At 15,000 rpm this small gear passes a motor's torque, 1.6 mN m at stall, from a 1 mm shaft to the first wheel of a gearbox. The wheel has 35 teeth of module 0.15 and 20°, a profile shift of −0.05 and 5.6 mm over its tips; it turns 3.6 mm beside the shaft and must go 2.92 times slower. Measured forward from the motor's face, the motor's bush ends at 0.7 mm, the wheel's teeth run from 1.1 to 1.8 mm and the shaft ends at 2.3 mm, the whole rotor floating 0.15 mm each way; 200,000 a year, and the shop can't cut teeth this fine.

The ratio asks for 35/2.92 = 12 teeth. So few would be undercut, so the profile is shifted by +0.5, which also fills the centre distance. The tips are 2.22 mm across, and the fully round roots leave about a quarter of a millimetre of steel over the bore.

With no cutter for module 0.15, it is metal injection moulded. The bore is reamed to 0.98 mm for a press fit on the shaft, and the steel isn't hardened afterwards, so that the fit stays as reamed. The tooth load is only 1.6/0.92 = 1.7 N, which the unhardened alloy steel carries easily.

It runs from 1.0 to 2.3 mm, flush with the shaft's end. That keeps it clear of the bush at full float and practically the whole wheel in mesh.

The model, in FreeCAD:

```python
"""Motor pinion. z = 0 is its back face, 1.0 mm in front of the motor's face, from which GEARS measures from and to."""

import FreeCAD as App
import Part
from FreeCAD import Vector
from math import acos, cos, degrees, pi, radians, sin, tan

FINE_PRESS = 0.02
EDGE = 0.1
MODULE = 0.15
PRESSURE_ANGLE = 20
BACKLASH = 0.015
ROTOR_SHAFT_D = 1
GEARS = {  # bore, then each ring of teeth: count, profile shift, tip diameter, diameter at which the root's round begins, from, to
    "Motor pinion": (ROTOR_SHAFT_D - FINE_PRESS, (12, 0.5, 2.22, 1.66, 1, 2.3)),
}


def polar(r, angle):
    return Vector(r * cos(radians(angle)), r * sin(radians(angle)), 0)


def tangent_arc(start, end, tangent):
    """Arc from start to end that sets off along the unit vector tangent."""
    chord = end - start
    half = chord.Length / 2
    chord.normalize()
    toward = tangent + chord
    return Part.Arc(start, start + toward * (half / toward.dot(chord)), end).toShape()


def gear_outline(teeth, shift, tip_d, foot_d):
    """Involute teeth with round roots, one of them on +x."""
    alpha = radians(PRESSURE_ANGLE)
    pitch_r, tip, foot = MODULE * teeth / 2, tip_d / 2, foot_d / 2
    base, thick = pitch_r * cos(alpha), MODULE * (pi / 2 + 2 * shift * tan(alpha)) - BACKLASH / 2

    def half_angle(r):
        roll = acos(min(base / r, 1))
        return degrees(thick / (2 * pitch_r) + tan(alpha) - alpha - tan(roll) + roll)

    edges = []
    for k in range(teeth):
        middle = 360 * k / teeth
        up, down = ([polar(r, middle + side * half_angle(r)) for r in (foot, (foot + tip) / 2, tip)] for side in (-1, 1))
        flank = Part.Arc(*down[::-1]).toShape()
        edges += [
            Part.Arc(*up).toShape(),
            Part.Arc(up[-1], polar(tip, middle), down[-1]).toShape(),
            flank,
            tangent_arc(down[0], polar(foot, middle + 360 / teeth - half_angle(foot)), flank.tangentAt(flank.LastParameter)),
        ]
    return Part.Face(Part.Wire(edges))


name = "Motor pinion"

bore, (*teeth, start, end) = GEARS[name]
width = end - start
gear = gear_outline(*teeth).extrude(Vector(0, 0, width))
gear = gear.cut(Part.makeCylinder(bore / 2, width + 2, Vector(0, 0, -1)))
# the bore's rims are the only closed edges
rims = [e for e in gear.Edges if len(e.Vertexes) == 1]
gear = gear.makeChamfer(EDGE, rims)

result = gear
Part.show(result)
```
